Between the motor and the roller of a robot vacuum we need a double gear on a fixed steel pin.

Datum: the pin's axis, at the motor plate's boss; z outward. All gears are module 0.6, 20 degrees.
- Pin: 2 mm, supported at both ends.
- Motor pinion: 12 teeth, shift +0.3, 18 mm away, z 0.15 to 4.05. Reduction here 4 to 1.
- Roller gear: 40 teeth, no shift, 19.5 mm away, z 4.45 to 8.05. Reduction here 1.6 to 1.
- A boss on the cover ends the room at z 8.3. The cover's inside radius here is 15.6.

The roller takes 0.04 N m continuously and 0.12 N m at most. The motor runs at 8,000 rpm. Grease inside, hair outside. Quantity: 100,000 a year.

The ratios give 48 teeth toward the motor and 25 toward the roller. At peak the roller gear loads the small teeth with 0.12 / 0.012 = 10 N, about 14 MPa at their roots.

The bore matters as much. At 2,000 rpm the gear slides on its pin at 0.2 m/s, so I use acetal, which runs well on steel with grease. The 2.15 mm bore is as long as the whole gear, 8 mm, to keep pressure low and the gear upright. In the 8.3 mm of room that leaves 0.3 mm of end play.

The large teeth are 3.6 mm wide and have a shift of −0.3 to suit the motor's pinion. The small ones run on to 8 mm, wider than the gear they drive.

To keep the sections even, the large gear is cored from below to a 2 mm web. A ring-shaped recess from above leaves about 1.5 mm under the small teeth. The pin gate is on the cored side, where its stub can't rub.

The model, in CadQuery:

```python
"""Idler gear. Here z = 0 is its lower face, 0.15 above the motor plate's boss when the end play is shared evenly."""

import math
import cadquery as cq

DRAFT = 1
PIN_RUN = 2.15


def polar(radius, angle):
    return radius * math.cos(math.radians(angle)), radius * math.sin(math.radians(angle))


MODULE = 0.6
SHIFT = 0.3
BACKLASH = 0.1
FACE = 3.6
IDLER_TEETH = 48
IDLER_PINION_TEETH = 25


def gear_outline(teeth, shift=0, z=0):
    """Involute teeth of 20 degrees, the first on the x axis."""
    pressure, pitch_r = math.radians(20), MODULE * teeth / 2
    base_r, tip_r, root_r = pitch_r * math.cos(pressure), pitch_r + MODULE * (1 + shift), pitch_r - MODULE * (1.25 - shift)
    thick = MODULE * (math.pi / 2 + 2 * shift * math.tan(pressure)) - BACKLASH / 2

    def half(radius):
        angle = math.acos(min(base_r / radius, 1))
        return math.degrees(thick / 2 / pitch_r + math.tan(pressure) - pressure - math.tan(angle) + angle)

    radii, pitch = (root_r, (max(root_r, base_r) + tip_r) / 2, tip_r), 360 / teeth
    outline = cq.Workplane("XY", origin=(0, 0, z))
    for k in range(teeth):
        middle = k * pitch
        up, down = [polar(r, middle - half(r)) for r in radii], [polar(r, middle + half(r)) for r in radii[::-1]]
        outline = outline.lineTo(*up[0]) if k else outline.moveTo(*up[0])
        outline = outline.threePointArc(up[1], up[2]).lineTo(*down[0]).threePointArc(down[1], down[2])
    return outline.close()


def ring_pocket(outer_r, inner_r, z0, z1):
    """A ring that has the given radii at z0 and narrows toward z1 by the draft."""
    inset = abs(z1 - z0) * math.tan(math.radians(DRAFT))
    return (
        cq.Workplane("XZ")
        .polyline([(inner_r, z0), (outer_r, z0), (outer_r - inset, z1), (inner_r + inset, z1)])
        .close()
        .revolve(360, (0, 0, 0), (0, 1, 0))
    )


WEB_Z = FACE - 2

# A toothed rim on a web.
wheel = gear_outline(IDLER_TEETH, -SHIFT).extrude(FACE)
wheel = wheel.cut(ring_pocket(MODULE * IDLER_TEETH / 2 - 2.8, 3, 0, WEB_Z))

pinion = gear_outline(IDLER_PINION_TEETH, z=FACE).extrude(8 - FACE)

result = (
    wheel.union(pinion)
    .cut(ring_pocket(5.2, 2.8, 8, FACE))
    .faces("<Z")
    .workplane(origin=(0, 0, 0))
    .cskHole(PIN_RUN, PIN_RUN + 2 * 0.3, 90)
)
```
